A small coffee pot, hot from the hob, is lifted and poured bare-handed by this part, which must survive 100 N upward or toward the pot and 60 N sideways, applied 27 mm outside and 25 mm below a 2 mm cross pin that holds it. Measured from that pin's axis, the pot offers a lug 10.4 mm wide with a flat end 4 mm outside the pin, from 5.2 mm above to 15 mm below, and in it a pocket 6.6 mm wide that runs 4.6 mm inside the pin, 4.3 mm above and 13 mm below, with 2° of draft and its mouth chamfered 0.9 mm at the sides and bottom. The pot's wall stands 6 mm inside the pin at its height and 14 mm inside 50 mm lower, the opened lid leans on the part's top, it may reach 50 mm outward, and 100,000 are needed a year.

Bare hands on a hot pot call for a poor conductor that does not soften, so the handle is phenolic, injection moulded and parted on its middle plane.

The root fills the pocket with 0.1 mm of play, and a flat shoulder bears on the lug's end. The pin hole is drilled through the lug with the shoulder clamped tight, so the handle cannot rock. Sideways, 60 N × 23 mm on a root of 6.3 × 17 mm bends it to 12 MPa. Twist and the notch at the shoulder bring that to an estimated 24 MPa, against some 45, with a 1 mm fillet there. An upward 100 N puts nearly 600 N on the pin, or 48 MPa of bearing, so the hole's axis keeps about 4 mm from the root's end and top.

The grip curves down beside the pot and reaches 36 mm out. It is 9.6 mm wide and leaves about 30 mm for the fingers at mid-height.

CAD program (CadQuery, mm):

```python
"""Handle."""

from math import radians, tan
import cadquery as cq

DRAFT = 2
CORNER_R = 0.6
SKIRT_H = 13
COLLECTOR_H = 75
LOW_R = 35.5
RIM_R = 44.8
PIN_X = 51
PIN_D = 2
LUG_NOSE_X = 44.6
LUG_END_X = 55
LUG_DOWN, POCKET_W, POCKET_DOWN, POCKET_R = 15, 6.6, 13, 1.2
POCKET_X, POCKET_UP = 46.4, 4.3  # the root's end and top lie two pin diameters or more from the pin's axis
HANDLE_TOP = 5.1
HANDLE_T, HANDLE_EDGE_R, ROOT_PLAY, ROOT_R, SEAT_DRAFT = 9.6, 3, 0.1, 1, 0.5
GRIP = [(21, HANDLE_TOP, 12), (37, -17, 12), (21, -63, 5), (8, -60, 3.5), (10, -51, 3.5), (15.5, -51, 2),
        (22.5, -23, 8), (14, -LUG_DOWN, 6)]  # x, z, corner radius
COLLECTOR_SLOPE = (RIM_R - LOW_R) / (COLLECTOR_H - SKIRT_H)


def slope(angle):
    return tan(radians(angle))


def outline():
    """The handle's side view, its corners rounded."""
    points = [(0, HANDLE_TOP), *[p[:2] for p in GRIP], (0, -LUG_DOWN)][::-1]
    sketch = cq.Sketch().polygon(points + points[:1])
    for x, y, r in GRIP:
        sketch = sketch.reset().vertices(cq.selectors.NearestToPointSelector((x, y, 0))).fillet(r)
    return sketch


def drafted(plane, sketch, height):
    """A sketch raised from a plane, narrowing by the draft."""
    foot = sketch.reset().wires().val()
    top = foot.offset2D(-height * slope(DRAFT), "intersection")[0].moved(cq.Location((0, 0, height)))
    return cq.Workplane(obj=cq.Solid.makeLoft([foot, top], True).moved(plane.location))


def behind(origin, x_dir, normal):
    """A block that fills the space behind a plane."""
    return cq.Workplane(cq.Plane(origin, x_dir, normal)).rect(60, 60).extrude(-20)


def root(up=POCKET_UP):
    """The handle's root, with play in the lug's pocket; about the pin's axis."""
    plane = cq.Plane((LUG_END_X - PIN_X + 1, 0, (up - POCKET_DOWN) / 2), (0, 1, 0), (-1, 0, 0))
    section = (
        cq.Sketch()
        .rect(POCKET_W - 2 * ROOT_PLAY, up + POCKET_DOWN - 2 * ROOT_PLAY)
        .vertices()
        .fillet(POCKET_R - ROOT_PLAY)
    )
    return (
        drafted(plane, section, LUG_END_X + 2 - LUG_NOSE_X)
        .cut(behind((POCKET_X - PIN_X + 2 * ROOT_PLAY, 0, 0), (0, 1, 0), (1, 0, -COLLECTOR_SLOPE)))
        .faces("<X")
        .edges()
        .fillet(CORNER_R)
    )


def handle_blank():
    """The handle as moulded, before its root is drilled."""
    seat_x = LUG_END_X - PIN_X
    side = cq.Workplane("XY").box(40, 20, 60, centered=(True, False, True)).translate((0, -20, 0))
    half = (
        drafted(cq.Plane.named("XZ"), outline(), HANDLE_T / 2)
        .faces("<Y")
        .edges("not <X")
        .fillet(HANDLE_EDGE_R)
        .cut(behind((seat_x, 0, 0), (0, 0, 1), (1, slope(SEAT_DRAFT), 0)))
        .union(root(POCKET_UP - POCKET_R).intersect(side.translate((20, 0, 0))))
    )
    # the root's outline on the seat
    half = half.edges(
        cq.selectors.BoxSelector(
            (seat_x - 0.1, -POCKET_W / 2 - 0.2, -POCKET_DOWN - 0.5),
            (seat_x + 0.1, -ROOT_PLAY, POCKET_UP - POCKET_R + 0.4),
        )
    ).fillet(ROOT_R)
    half = half.union(root().intersect(side))  # the fillet runs out below the root's top
    return half.mirror("XZ", union=True)


pin = cq.Workplane("XZ").circle(PIN_D / 2).extrude(HANDLE_T / 2, both=True)

result = handle_blank().cut(pin)
```
